This is the right upright side member of an indoor robot's chassis (mm; x forward from the drive axle, y outward from the centreline, z from the floor). Its inner face stands at y 90. It rests at z 78 on two beams, with M6 at x -200, -150, 167 and 217, y 72, and, without bolts, on a pivot block at x 90 to 140, y 78 to 106. At z 233 it bears a tray, with M5 at x -252, -100 and 30, y 134. Two posts on that tray, at x -243 and 78, y 114, bring up to 300 and 600 N; their 13 mm bolt heads hang below. A sensor bracket needs a level rest at z 210 from x 196 to 250. The web takes M5 at (x, z) 6/134, 6/208, 215/190, 231/190, 150/128 and 210/128, and M4 for a runner at x -247, -157 and -67, z 147, and for a converter, 74 x 44 about 146/186. A driver needs M4 at x 68 and 104, y 70.5. An axle nut at x 0, z 85 must stay reachable.

Beams below and inside, a tray above and outside: that is a Z section. I laser-cut it from 3 mm S235 and bend it twice, with the foot turned in and the wing turned out to y 145.

The sensor's rest is a cut edge, not a bent flange, because a second bend would add its error to the height. So the wing ends at x 130, and the web steps down to z 221 there and to 210 ahead of x 192.

An arch 84 mm wide and up to z 114 clears the axle nut and its leads. A Ø50 hole passes cables, and four windows of 76 x 32 open the rear of the web. Ø14 holes in the wing clear the posts' bolt heads.

Bolts that pass through get 1 mm of play for the bends' error. Threads are clinch nuts, since 3 mm of steel holds few turns.

With the load to one side, the front post may bring 600 N at 22.5 mm from the web's middle, or 13.5 N m. The wing's sag there is to be tested.

The part in FreeCAD (millimetres):

```python
"""Right frame. Here y points left, so the finished part lies at negative y."""

import FreeCAD as App
import Part
from FreeCAD import Vector

WIDTH = 480
SHEET = 3
LIDAR_Z = 213
CASTER_X = 175
CASTER_H = 75
FRONT_BEAM_X = 192
BEAM_TOP = CASTER_H + SHEET
FRAME_Y, FRAME_REAR, FRAME_FRONT, FRAME_TOP = 90, -262, 250, 233  # inner face, ends and top of the side frames
FRAME_FOOT_Y, FRAME_WING_Y, FRAME_WING_X, ARCH_X, ARCH_Z = 60, 145, 130, 42, 114
FRAME_WINDOWS, FRAME_WINDOW = [(x, z) for x in (-200, -100) for z in (110, 196)], (76, 32)
BUSHING_D = 50
FRAME_BUSHING = (72, 178)
PANEL_X = -16
BRACKET_X = 196
SHELF_X = 180
SHELF_Z = 150
TRAY_BOLTS = [(x, s * 134) for x in (-252, -100, 30) for s in (-1, 1)]
POST_BOLT_HOLE = 14
NOTCH_Z = FRAME_TOP - 4 * SHEET
POSTS = [(x, s * 114) for x in (-243, 78) for s in (-1, 1)]
FRAME_BOLTS = [(s * 25, t * 72) for s in (-1, 1) for t in (-1, 1)]  # on each beam
PANEL_BOLTS = [(PANEL_X + 22, z) for z in (134, 208)]
BRACKET_BOLTS = [((BRACKET_X + FRAME_FRONT) / 2 + s * 8, 190) for s in (-1, 1)]
SHELF_BOLTS = [(SHELF_X + s * 30, SHELF_Z - 22) for s in (-1, 1)]
GUIDE_MID_X = -157
GUIDE_SCREW_X, GUIDE_SCREW_Z = (-90, 0, 90), 147
DRIVER, DRIVER_X = (150, 97, 31, (141, 36)), 86
CONVERTER, CONVERTER_AT = (84, 58, 24, (74, 44)), (146, 186)
WIDE = {3: 4, 5: 6, 6: 7}  # in bent, rolled and printed pieces
CLINCH = {3: (4.2, 6.3, 1.5), 4: (5.4, 7.9, 2), 5: (6.4, 8.7, 2), 6: (8.7, 11, 4)}  # shank, body and height
BEAMS = [FRONT_BEAM_X, -CASTER_X]


def grid(spacing, x=0, y=0):
    """Four points about (x, y)."""
    return [(x + s * spacing[0] / 2, y + t * spacing[1] / 2) for s in (-1, 1) for t in (-1, 1)]


def folded_edges(shape, points):
    """The long edges of the section's corners at these (y, z) points."""
    return [
        e for e in shape.Edges
        if e.BoundBox.XLength > FRAME_FRONT - FRAME_REAR - 1
        and any(abs(e.CenterOfMass.y - y) < 0.01 and abs(e.CenterOfMass.z - z) < 0.01 for y, z in points)
    ]


def rounded_window(x, z, length, height, radius):
    """A cutter along y with rounded corners, centred on (x, z)."""
    box = Part.makeBox(length, WIDTH, height, Vector(x - length / 2, 0, z - height / 2))
    return box.makeFillet(radius, [e for e in box.Edges if e.BoundBox.YLength > WIDTH - 1])


def web_holes(points, d):
    return [Part.makeCylinder(d / 2, WIDTH, Vector(x, 0, z), Vector(0, 1, 0)) for x, z in points]


def level_holes(points, d):
    """Upright holes through the foot or the wing, on the left side only."""
    return [Part.makeCylinder(d / 2, FRAME_TOP + SHEET, Vector(x, y, 0)) for x, y in points if y > 0]


def nut_holes():
    web = grid(CONVERTER[3], *CONVERTER_AT) + [(GUIDE_MID_X + x, GUIDE_SCREW_Z) for x in GUIDE_SCREW_X]
    foot = [(DRIVER_X - y, x) for x, y in grid(DRIVER[3])]  # the driver lies across the frames
    return (
        web_holes(web, CLINCH[4][0])
        + level_holes(foot, CLINCH[4][0])
        + level_holes(TRAY_BOLTS, CLINCH[5][0])
        + web_holes(SHELF_BOLTS, CLINCH[5][0])
    )


def make_left_frame():
    """A Z section: its feet stand on the beams and a pivot block, its wing bears the tray, and its cut front edge levels the lidar."""
    inner, outer = FRAME_Y, FRAME_Y + SHEET
    section = [
        (FRAME_FOOT_Y, BEAM_TOP),
        (outer, BEAM_TOP),
        (outer, FRAME_TOP - SHEET),
        (FRAME_WING_Y, FRAME_TOP - SHEET),
        (FRAME_WING_Y, FRAME_TOP),
        (inner, FRAME_TOP),
        (inner, BEAM_TOP + SHEET),
        (FRAME_FOOT_Y, BEAM_TOP + SHEET),
    ]
    wire = Part.makePolygon([Vector(FRAME_REAR, y, z) for y, z in section + section[:1]])
    frame = Part.Face(wire).extrude(Vector(FRAME_FRONT - FRAME_REAR, 0, 0))
    # inside and outside of the two bends
    frame = frame.makeFillet(SHEET, folded_edges(frame, [(inner, BEAM_TOP + SHEET), (outer, FRAME_TOP - SHEET)]))
    frame = frame.makeFillet(2 * SHEET, folded_edges(frame, [(outer, BEAM_TOP), (inner, FRAME_TOP)]))

    cutters = [rounded_window(0, BEAM_TOP, 2 * ARCH_X, 2 * (ARCH_Z - BEAM_TOP), 15)]
    for x, z in ((FRAME_WING_X, NOTCH_Z), (BRACKET_X - SHEET - 1, LIDAR_Z - SHEET)):
        cutters.append(rounded_window(FRAME_FRONT, FRAME_TOP, 2 * (FRAME_FRONT - x), 2 * (FRAME_TOP - z), SHEET))
    cutters += [rounded_window(x, z, *FRAME_WINDOW, 10) for x, z in FRAME_WINDOWS]
    cutters += web_holes([FRAME_BUSHING], BUSHING_D)
    cutters += web_holes(PANEL_BOLTS + BRACKET_BOLTS, WIDE[5])
    cutters += level_holes([(beam + x, y) for beam in BEAMS for x, y in FRAME_BOLTS], WIDE[6])
    cutters += level_holes(POSTS, POST_BOLT_HOLE)
    cutters += nut_holes()
    for cutter in cutters:
        frame = frame.cut(cutter)
    return frame.removeSplitter()


result = make_left_frame().mirror(Vector(0, 0, 0), Vector(0, 1, 0))
Part.show(result)
```
